Two spray pumps sit side by side on a flat bracket at the front of a drone's tank. They need a cover, 4,000 a year, against rain and knocks. Datum: the bracket's front face, midway between the pumps, at their axis height; y is up and z forward.

The pumps stand at x = ±40 and reach 72 mm sideways, from y = -22.5 to 22. Their motors, 40 mm across, stand on top up to y = 54, centred at z = 23. The pump heads end at z = 70.6 in posts at (±40, 14), which take 2.9 mm tapping screws. Relief plugs reach x = ±68 at z = 64.

Hoses and stems up to 15 mm across leave downward at x = ±32.5 and ±47.5, z = 63. A 4 mm cable leaves upward from each motor, at z = 8. A flow sensor below leaves room down to y = -53. It comes off for every repair and stands in full sun.

A shell that follows the pumps stays small. The body is 165 mm wide and 77 mm deep. Over the motors, which are shallower, a hump rises to y = 60 and is only 50 mm deep.

I mould it in ASA, because it keeps its colour and toughness in the sun. The wall is 2 mm, and 1.8 mm round the screws' cups, with wide radii against knocks. All sides taper toward the front, so it leaves the mould in one pull.

Two screws at the pump heads hold it, and nothing else has to be undone. Their seats are sunk in cups, so the heads don't stand out. The rear edge ends level with the bracket's front face.

The underside has one notch, 120 mm wide, for all hoses and stems. It lets the cover come off forward with the hoses in place, and drains whatever gets in. Two small notches at the top pass the motor cables. Left open, they would let rain in right above the motors, for each is up to 9 mm wide and 15 mm deep round a 4 mm cable. So I fill each round its cable with a grommet of black EPDM, moulded to the notch's taper but 0.4 mm wider, and slit toward the rear. Its lips, 1.5 mm thick and 1.5 mm wide, grip the 2 mm wall; the inner one fits in the 3.2 mm between wall and motor. The grommet goes on the cable first. The cover then slides over it from the front and presses the slit shut, and comes off again without it. Low ribs mark the hump and the top edge.

The model, in CadQuery:

```python
"""Pump cover."""

import math
import cadquery as cq

WALL = 2
M3_CLEAR = 3.4
PUMP_X = 40
CASE_L = 46
VALVE_AT = CASE_L + 7
VALVE_T = 3
HEAD_GASKET_T = 1.5
HEAD_LAND = 0.4
DRAFT = 0.6
HEAD_AT = VALVE_AT + VALVE_T + 0.8 * HEAD_GASKET_T + HEAD_LAND
COVER_AT, COVER_BOLT_Y, COVER_DRAFT = HEAD_AT + 13, 14, 4
COVER_BODY, COVER_HUMP = (82.5, -43, 32.5, 77), (66, 60, 50)  # half width, bottom, top and depth; half width, top and depth over the motors
COVER_RIB, HUMP_RIBS, TOP_RIBS = 1.5, (36.5, 41.5, 46.5), [8 * k for k in range(-4, 5)]


def lean(depth, angle=DRAFT):
    return depth * math.tan(math.radians(angle))


def rounded_block(width, v0, v1, z, height, radius, draft):
    """A drafted block with round corners, centred on x."""
    profile = cq.Sketch().rect(width, v1 - v0).vertices().fillet(radius)
    return (
        cq.Workplane("XY", origin=(0, (v0 + v1) / 2, z))
        .placeSketch(profile)
        .extrude(height, taper=draft)
    )


def screw_cup(side, z, d):
    """A round recess that widens upwards by 3 degrees."""
    return cq.Solid.makeCone(d / 2, d / 2 + lean(8, 3), 8, cq.Vector(side * PUMP_X, COVER_BOLT_Y, z))


def pump_cover_form(inset):
    """A round-edged body over the pumps, with a hump over their motors."""
    half, bottom, top, depth = COVER_BODY
    hump_half, hump_top, hump_depth = COVER_HUMP
    hump = (
        rounded_block(2 * (hump_half - inset), 0, hump_top - inset, -6, hump_depth + 6 - inset, 12 - inset, COVER_DRAFT / 2)
        .faces(">Z").edges().fillet(9 - inset)
    )
    body = (
        rounded_block(2 * (half - inset), bottom + inset, top - inset, -6, depth + 6 - inset, 20 - inset, COVER_DRAFT)
        .faces(">Z").edges().fillet(13 - inset)
    )
    # the seam where the hump leaves the body
    seam = cq.selectors.BoxSelector((-70, top - 7.5, 0), (70, top + 0.5, hump_depth - inset + 0.5))
    below = cq.Workplane("XY", origin=(0, 0, -10)).box(200, 200, 10, centered=(True, True, False))
    return body.union(hump).edges(seam).fillet(1.5 + inset).cut(below)


def pump_cover_notches():
    hoses = cq.Workplane("XY", origin=(0, -38, -1)).rect(120, 32).extrude(COVER_AT + 1.5, taper=3)  # hoses
    leads = (  # motor leads, each in a slit grommet that fills the notch
        cq.Workplane("XY", origin=(0, 0, -1))
        .pushPoints([(side * PUMP_X, COVER_HUMP[1] - 1) for side in (-1, 1)])
        .rect(9, 12)
        .extrude(16, taper=3)
    )
    return hoses.union(leads)


half, top, depth = COVER_HUMP
hollow = pump_cover_form(WALL)
for side in (-1, 1):  # cups for the screws
    hollow = hollow.cut(screw_cup(side, COVER_AT, 10))

hump_ribs = (
    cq.Workplane("XY", origin=(0, 0, depth - 0.5))
    .pushPoints([(0, y) for y in HUMP_RIBS])
    .rect(2 * half - 28, 2)
    .extrude(COVER_RIB + 0.5, taper=12)
)
top_ribs = (
    cq.Workplane("XY")
    .pushPoints([(x, top + (COVER_RIB - 3.5) / 2) for x in TOP_RIBS])
    .rect(2.6, COVER_RIB + 2.5)
    .extrude(depth - 10, taper=DRAFT)
)

part = (
    pump_cover_form(0)
    .union(hump_ribs)
    .union(top_ribs)
    .cut(hollow)
    .cut(pump_cover_notches())
)
for side in (-1, 1):
    screw = cq.Workplane("XY", origin=(side * PUMP_X, COVER_BOLT_Y, COVER_AT)).circle(M3_CLEAR / 2).extrude(WALL)
    part = part.cut(screw).cut(screw_cup(side, COVER_AT + WALL, 6.6))

result = part
```
